- Closes the belt trough along one side of a welding robot's forearm, against spatter, dust and fingers.
- Datum: wrist bend axis (x back along the forearm, z up) and the trough's machined rim.
- The rim's outer edge is a band round circles (x, z, radius): (0, 0, 46), (372, −28, 22), (430, −28, 22), (432, 91, 20) and (335, −90, 200), with a 20 mm hollow at (316, −26).
- M4 holes in the rim, 10 mm deep: (60, −32), (60, 50), (200, −14), (200, 78), (440, −38), (286, 96).
- Pulleys and shafts stand up to 17 mm above the rim: 52 mm across at (0, 0), 36 mm at (405, 78), with a belt running between them. A second belt's pulleys, nearer the forearm, stand 3 mm above the rim: 55 mm across at (0, 0), 36 mm at (351, 78).
- The arm swings fast, so weight counts.
- Removed to tension or change belts. 400 needed yearly.

This is a shallow lid about 500 mm long with a curved outline and a raised middle. Drawing it from sheet needs a large press tool, so at 400 a year it is sand cast in A356, which also keeps it light.

The roof is 4 mm thick and its inside lies 19 mm above the rim, 2 mm clear of the highest shaft. The whole cover is 23 mm high. The sides lean in and thin to roughly 3.5 mm, while the foot spreads to a seat about 9.5 mm wide that follows the rim's outline. Only that seat and the six screw places are machined.

The screws pass through bosses. Their heads sit in 11 mm pockets, 7 mm above the rim, so short M4 × 16 screws reach 9 mm into the forearm and the heads stay below the roof.

CAD program (CadQuery, mm):

```python
"""Forearm cover, drawn in its place on the forearm: x and z run from the wrist bend axis, y runs outward, and the machined rim lies at y = 104."""

import math
import cadquery as cq

STOCK = 3
CLEAR = {3: 3.4, 4: 4.5, 5: 5.5, 6: 6.6, 8: 9, 10: 11, 12: 13.5, 16: 18}
BEAM_RIM = 104
BEAM_COVER = 127
NOSE_R = 46


def polar(r, angle, at=(0, 0)):
    return at[0] + r * math.cos(math.radians(angle)), at[1] + r * math.sin(math.radians(angle))


def wrap(circles, level, grow=0):
    """The outline of a band laid anticlockwise round circles (u, v, radius); a negative radius is a hollow."""
    circles = [(u, v, r + grow) for u, v, r in circles]
    leave = [math.degrees(math.atan2(b[1] - a[1], b[0] - a[0]) - math.acos((a[2] - b[2]) / math.dist(a[:2], b[:2])))
             for a, b in zip(circles, circles[1:] + circles[:1])]
    outline = cq.Workplane("XY", origin=(0, 0, level))
    for k, (u, v, r) in enumerate(circles):
        turn = (leave[k] - leave[k - 1]) % math.copysign(360, r)
        start, middle, end = (polar(r, leave[k - 1] + turn * f, (u, v)) for f in (0, 0.5, 1))
        outline = outline.lineTo(*start) if k else outline.moveTo(*start)
        outline = outline.threePointArc(middle, end)
    return outline.close()


def pad(start, end, draft, edge, grow=0):
    """The beam outline extruded from start to end, leaning in by draft, its far edge rounded."""
    return (
        wrap(BEAM_OUTLINE, start, grow)
        .extrude(end - start, taper=draft)
        .faces(">Z").edges().fillet(edge)
    )


BEAM_OUTLINE = [(0, 0, NOSE_R), (316, -26, -20), (372, -28, 22), (430, -28, 22), (432, 91, 20), (335, -90, 200)]
COVER_SCREWS = [(60, -32), (60, 50), (200, -14), (200, 78), (440, -38), (286, 96)]


def cover_room():
    room = pad(BEAM_RIM - 20, BEAM_COVER - 4, 2, 3, grow=-9)
    length = BEAM_COVER - (BEAM_RIM - 21)
    for u, v in COVER_SCREWS:
        boss = cq.Solid.makeCone(
            10, 10 - length * math.tan(math.radians(2)), length,
            pnt=cq.Vector(u, v, BEAM_COVER), dir=cq.Vector(0, 0, -1),
        )
        room = room.cut(cq.Workplane(obj=boss))
    return room


def cast_forearm_cover():
    """The casting, lying flat with its outward side up."""
    cover = pad(BEAM_RIM - STOCK, BEAM_RIM + 8, 2, 2).union(pad(BEAM_RIM + 6, BEAM_COVER, 4, 7, grow=-6))
    ledge = cover.faces("|Z").faces(">Z[-2]").val()
    cover = cover.newObject(ledge.innerWires()[0].Edges()).fillet(3)
    return cover.cut(cover_room())


# rim
rim = cq.Workplane("XY", origin=(-50, -54, BEAM_RIM - STOCK)).box(506, 169, STOCK, centered=False)
cover = cast_forearm_cover().cut(rim)

# screws and their heads
cover = (
    cover.copyWorkplane(cq.Workplane("XY", origin=(0, 0, BEAM_COVER)))
    .pushPoints(COVER_SCREWS)
    .cboreHole(CLEAR[4], 11, BEAM_COVER - (BEAM_RIM + 7))
)

# from lying flat to its place on the forearm: up becomes y, and v becomes z
result = cover.mirror("XY").rotate((0, 0, 0), (1, 0, 0), 90)
```
